Front, floor and back of a removable tank for warm cooking oil. The first 70 mm behind the front is a dry room for mains controls. Datum: middle of the front's foot; x right, y back, z up.

- Outside: 350 mm deep, 257 mm high. Flat side plates close it at x ±87, and a bulkhead stands at y 70. At z 250 it folds forward to the front, as the dry room's roof.
- About 11 kg of oil at 60 °C. It must not leak.
- A front cover seals on foam against the front face. It laps round both sides and is held by M4 screws through them at y 12, z 45 and 165. No nut can be reached once it is on.
- Controls on the cover reach 30 mm in, at z 212: 19 mm barrels at x -52, -8 and 36, and a 12 mm one at x 68, all with nuts.
- A straight socket must reach a 24 mm nut at x -40, z 28 and a small one at x 40, z 70.
- 300 a year.

Every seam is a chance to leak, so front, floor and back are one strip of 1 mm stainless 304, folded into a U. Only the joints to side plates and bulkhead are left to weld, and the four 1 mm slits at the ends of the flanges described below, which would otherwise let water into the dry room.

The front has one large opening. From z 9 to 190 it is 128 mm wide, so a socket goes straight to both nuts. From z 190 to 230 it widens to 158 mm, because the outer controls and their nuts need the room. The foam has about 20 mm of flat sheet to sit on beside the lower part, and 8 mm beside the upper.

The cover's screws come from the sides, where a side plate alone is too thin for a thread. Two flanges 20 mm deep therefore turn back from the front's edges, inside the side plates, from z 30 to 185. Each has two 5.4 mm holes for self-clinching M4 nuts.

The model, in CadQuery:

```python
"""Tank shell."""

import cadquery as cq

SHEET = 1
BEND_R = 1.5
RELIEF = 1  # the slit at each end of a flange, which is welded shut
CLINCH = {4: (5.4, 7.9, 2), 5: (6.4, 8.7, 2), 6: (8.7, 11, 4)}  # self-clinching nuts: hole, body, height
TANK = (176, 350, 257)
TANK_WINDOW = [(-64, 9), (64, 9), (64, 190), (79, 190), (79, 230), (-79, 230), (-79, 190), (-64, 190)]  # a straight socket reaches the heater's nut and the earth nut
TANK_SCREWS, TANK_LAP = [(12, 45), (12, 165)], 20  # y and z; the front cover laps so far over the sides and is screwed through them, and the flanges are as deep

FLANGE_TRIM = 5
TANK_W, TANK_L, TANK_H = TANK

half, low, high = TANK_W / 2 - SHEET, TANK_LAP + FLANGE_TRIM, TANK_WINDOW[2][1]
outer_r = BEND_R + SHEET

# Front, bottom and back, bent from one sheet
inside = (
    cq.Workplane("XY", origin=(0, TANK_L / 2, SHEET))
    .box(2 * half, TANK_L - 2 * SHEET, TANK_H - SHEET, centered=(True, True, False))
    .edges("|X and <Z")
    .fillet(BEND_R)
)
shell = (
    cq.Workplane("XY", origin=(0, TANK_L / 2, 0))
    .box(2 * half, TANK_L, TANK_H, centered=(True, True, False))
    .edges("|X and <Z")
    .fillet(outer_r)
    .cut(inside)
)

window = cq.Workplane("XZ").polyline(TANK_WINDOW).close().extrude(-SHEET)
shell = shell.cut(window)

# Side flanges, with a slit at each end
bottom, length = low + FLANGE_TRIM, high - low - 2 * FLANGE_TRIM
root = half - outer_r - RELIEF
relief = cq.Workplane("XY", origin=(root, 0, bottom - RELIEF)).box(
    half + SHEET - root, SHEET, length + 2 * RELIEF, centered=False
)
flange = (
    cq.Workplane("XY", origin=(0, 0, bottom))
    .moveTo(root, 0)
    .lineTo(half - outer_r, 0)
    .tangentArcPoint((half, outer_r), relative=False)
    .lineTo(half, TANK_LAP)
    .lineTo(half - SHEET, TANK_LAP)
    .lineTo(half - SHEET, outer_r)
    .tangentArcPoint((half - outer_r, SHEET), relative=False)
    .lineTo(root, SHEET)
    .close()
    .extrude(length)
)
shell = shell.cut(relief).cut(relief.mirror("YZ"))
shell = shell.union(flange).union(flange.mirror("YZ"))

screws = cq.Workplane("YZ").pushPoints(TANK_SCREWS).circle(CLINCH[4][0] / 2).extrude(half, both=True)
result = shell.cut(screws)
```
